The rear half of a round mobile robot's base needs a cover that also works as a bumper: when it hits someone, it must press a safety switch behind it. Datum: the floor point between the drive wheels; y rearward, z up.

- Ring above: a shell 3 mm thick, open below; its underside is at z 264, 274 mm to the rear
- Steel top plate inside the ring: radius 256 mm, underside at z 267
- Steel floor plate: radius 226 mm, underside at z 45; it holds the cover's foot by two blocks glued inside the cover, each screwed down at y 128 and y 150
- Safety edge: 18 mm high, centred at z 155, its face at radius 261 over 42° each way; it trips within 1.5 mm
- The cover's top must be free to move in by 10 mm
- Rear castor swings out to y 220 near the floor
- Side covers: their rear edges run through y 84, z 12; y 72, z 111; and y 130, z 263
- Two marker lights: x ±116 to ±134, from the lower edge up to z 63
- A light strip under the ring; its 4 mm hole at x 60, z 260
- Nothing beyond radius 280
- 300 a year

The cover has to give when hit and spring back, so I make it a thin ABS shell, 3 mm thick, formed over a raised tool and routed. At 300 a year that tool is affordable where an injection mould isn't.

It ends at y 88, which leaves a gap of up to 16 mm to the side covers low down. Cut there, the half hull is open toward its widest side and draws off the tool rearward in one pull.

Seen from the side, it is widest at z 223, with a radius of 272 mm. It draws in to 266 at the height of the safety edge, which puts its inner face about 2 mm from the edge in the middle, so a small push trips it. Below a second crease it tucks in to about 227 at the lower edge, z 36, just under the floor plate's rim.

The top edge stops 0.6 mm below the ring's underside and 10 mm inside its wall. The cover tips about the blocks at its foot, so as its top moves in by 10 mm, this edge also rises: by 10 x (261 - 150) / (263 - 45) = 5.1 mm if it turns at the rear screws, and by 6.1 mm if it turns at the front ones. The hollow ring leaves room for that, but the top plate lies only 3.6 mm above the edge, and stops it after 6 to 7 mm. So the cover as drawn misses the 10 mm. It may even fail to trip the switch, which can take (2 + 1.5) x (263 - 45) / (155 - 45) = 6.9 mm at the top. The top edge must go down by 3 mm, to z 260.4, and the light strip, its hole and anything glued behind the edge must go down with it. That leaves 6.6 mm under the plate. Then the first cover must be pushed in by the full 10 mm, to see that its edge stays clear of the plate. The router cuts two notches for the markers, with 0.3 mm of play, and the 4 mm hole for the strip's lead.

CAD program (CadQuery, mm):

```python
"""Rear cover."""

import math
import cadquery as cq

WALL = 3  # of every formed cover
SEAM = 0.6  # between this cover's top edge and the ring
RING_Z = 264
STATIONS = (0, 20, 40, 55, 70, 90)  # degrees from the middle of a cover
COVER_END_Y = 88
REAR_BOTTOM = 36
REAR_TOP = RING_Z - SEAM
RUN_OUT = 12
LINE_Z = 180
REAR_ROWS = [
    (278, (257, 256, 254, 252, 249, 247), True),
    (223, (272, 271, 266, 260, 256, 254), True),
    ((158, 158, 168, 180, 172, 166), (266, 266, 265, 263, 260, 258), False),
    ((93, 94, 114, 136, 120, 110), (270, 270, 268, 264, 261, 258), True),
    ((60, 60, 70, 80, 72, 68), (246, 248, 251, 255, 257, 256), False),
    (REAR_BOTTOM - RUN_OUT, (217, 220, 225, 230, 237, 239), True)]
MARKER_REAR = [(116, REAR_BOTTOM), (134, REAR_BOTTOM), (130, 63), (121, 63)]
MARKER_R = 3
LIGHT_LEADS, LIGHT_LEAD_D = [(60, LINE_Z), (60, 260)], 4  # x, z of holes for the leads of light strips, and their diameter; only the second hole is in this cover
FAR = 2000  # beyond the robot


def dark_body(rows, way, wall):
    """Half of the dark hull; way is -1 at the front and 1 at the rear."""
    meridians = []
    for k in range(len(STATIONS)):
        line = [cq.Vector(r[k], z[k] if isinstance(z, tuple) else z, 0) for z, r, _ in rows]
        normals = [cq.Vector((b - a).y, -(b - a).x, 0).normalized() for a, b in zip(line, line[1:])]
        inward = [
            cq.Vector(1 / normals[0].x, 0, 0),
            *((a + b) * (1 / (1 + a.dot(b))) for a, b in zip(normals, normals[1:])),
            cq.Vector(1 / normals[-1].x, 0, 0),
        ]
        meridians.append([p + n * wall for p, n in zip(line, inward)])
    curves = []
    for i in range(len(rows)):
        spots = [(math.radians(a), meridians[STATIONS.index(abs(a))][i]) for a in (*(-a for a in STATIONS[:0:-1]), *STATIONS)]
        points = [cq.Vector(p.x * math.sin(a), way * p.x * math.cos(a), p.y) for a, p in spots]
        ends = [cq.Vector(0, s * way * spots[0][1].x, 0) for s in (1, -1)]
        curves.append(cq.Wire.assembleEdges([
            cq.Edge.makeSpline(points, tangents=ends, parameters=[a for a, _ in spots], scale=False),
            cq.Edge.makeLine(points[-1], points[0]),
        ]))
    creases = [i for i, row in enumerate(rows) if row[2]]
    bands = []
    for a, b in zip(creases, creases[1:]):
        band = cq.Solid.makeLoft(curves[a:b + 1], b == a + 1)
        bands.extend(face for face in band.Faces() if face.BoundingBox().zlen > 1)  # without level end faces
    shell = cq.Shell.makeShell([cq.Face.makeFromWires(curves[0]), *bands, cq.Face.makeFromWires(curves[-1])])
    return cq.Solid.makeSolid(shell).fix()


def rear_body(wall=0):
    return cq.Workplane(obj=dark_body(REAR_ROWS, 1, wall))


def marker_notch(corners, grow=0, under=0):
    """A marker as seen from the end of the robot, to be cut; it runs on under the skirt by so much."""
    (x0, z0), (x1, _), (x2, z1), (x3, _) = corners
    return (
        cq.Workplane("XZ")
        .polyline([(x0 - grow, z0 - under), (x1 + grow, z0 - under), (x2 + grow, z1 + grow), (x3 - grow, z1 + grow)])
        .close()
        .extrude(-300)
        .edges("|Y and >Z")
        .fillet(MARKER_R + grow)
    )


notch = marker_notch(MARKER_REAR, 0.3, 1)
leads = (
    cq.Workplane("XZ", origin=(0, 300, 0))
    .pushPoints(LIGHT_LEADS[1:])
    .circle(LIGHT_LEAD_D / 2)
    .extrude(300)
)
room = (
    cq.Workplane("XY", origin=(0, COVER_END_Y, REAR_BOTTOM))
    .box(2 * FAR, FAR - COVER_END_Y, REAR_TOP - REAR_BOTTOM, centered=(True, False, False))
)
cover = (
    rear_body()
    .intersect(room)
    .cut(rear_body(WALL))
    .cut(notch)
    .cut(notch.mirror("YZ"))
    .cut(leads)
)

result = cover
```
